Two motors on the robot's turning column get their cables from one bundle that comes up through the floor of the column casting. The bundle has to be held above that floor before it branches.

It is held by a standard plastic clamp, 50 mm high, 30 wide and 36 deep, on two M6 bolts 33 mm apart, one above the other. Measured from the midpoint of two M6 threads in the floor (36 mm apart, 13 deep), the clamp's back is upright and 20 mm ahead, and its middle is 105 mm up. The cables cross level, parallel to the line of the threads.

The flat floor runs 13 mm behind the threads and 28 mm to either side. Allow for a pull of 100 N on the clamp, away from its back. The place is sheltered but can be damp. Yearly need: 300.

A clamp that stands 105 mm above a floor calls for a plain angle. It is laser cut from 4 mm S235, bent once and zinc plated, which is enough for a damp, sheltered place.

The foot goes 12 mm behind the threads, inside the 13 mm of flat, and is 54 mm wide. That leaves 9 mm from each hole's centre to the edge. The leg rises to 137 mm, 7 mm past the clamp's top, so the clamp is backed over its full height.

Pulling with 100 N at 105 mm bends the foot with 10,500 Nmm. Between the foot holes (54 − 13.2) × 4² / 6 = 109 mm³ is left, which gives 97 MPa against a yield of 235 MPa. No rib or gusset is needed.

The clamp's bolts pass right through the leg, so the sheet needs no threads.

The model, in OpenSCAD:

```openscad
// Cable guide.

$fn = 96;
eps = 0.01;

CLEAR_M6 = 6.6;

// A pair of clamp halves to DIN 3015-1, on two M6 screws.
BRANCH_PITCH = 33;

BRACKET_T = 4;
GUIDE_RISE = 105;
GUIDE_LEG = 20;     // the leg's outer face stands this far ahead of the origin
GUIDE_BACK = 12;    // the foot reaches this far behind the origin
GUIDE_WIDTH = 54;
GUIDE_TOP = GUIDE_RISE + 32;
FOOT_PITCH = 36;
CORNER_R = 4;
BEND_R = BRACKET_T; // inside radius

function arc(c, r, a0, a1, n = 24) =
    [for (i = [0:n]) let (a = a0 + (a1 - a0) * i / n) c + r * [cos(a), sin(a)]];

// The bent sheet seen from the side: x ahead, y up.
module profile() {
    t = BRACKET_T;
    hinge = [GUIDE_LEG - t - BEND_R, t + BEND_R];
    polygon(concat(
        [[-GUIDE_BACK, 0]],
        arc(hinge, BEND_R + t, -90, 0),
        [[GUIDE_LEG, GUIDE_TOP], [GUIDE_LEG - t, GUIDE_TOP]],
        arc(hinge, BEND_R, 0, -90),
        [[-GUIDE_BACK, t]]
    ));
}

// Cutter that rounds a plate corner at the origin, the plate lying towards +x +y.
module corner_cut(r) {
    translate([0, 0, -eps])
        linear_extrude(BRACKET_T + 2 * eps)
            difference() {
                translate([-eps, -eps]) square(r + eps);
                translate([r, r]) circle(r);
            }
}

module hole(d) {
    translate([0, 0, -eps]) cylinder(d = d, h = BRACKET_T + 2 * eps);
}

// Places children on the leg: their x runs down, their z goes out through the leg.
module on_leg(y, z) {
    translate([GUIDE_LEG - BRACKET_T, y, z]) rotate([0, 90, 0]) children();
}

difference() {
    rotate([90, 0, 0])
        linear_extrude(GUIDE_WIDTH, center = true)
            profile();

    // rounded corners of the foot and the leg
    for (m = [0, 1]) mirror([0, m, 0]) {
        translate([-GUIDE_BACK, -GUIDE_WIDTH / 2, 0]) corner_cut(CORNER_R);
        on_leg(-GUIDE_WIDTH / 2, GUIDE_TOP) corner_cut(CORNER_R);
    }

    // screw holes
    for (side = [-1, 1]) {
        translate([0, side * FOOT_PITCH / 2, 0]) hole(CLEAR_M6);
        on_leg(0, GUIDE_RISE + side * BRANCH_PITCH / 2) hole(CLEAR_M6);
    }
}
```
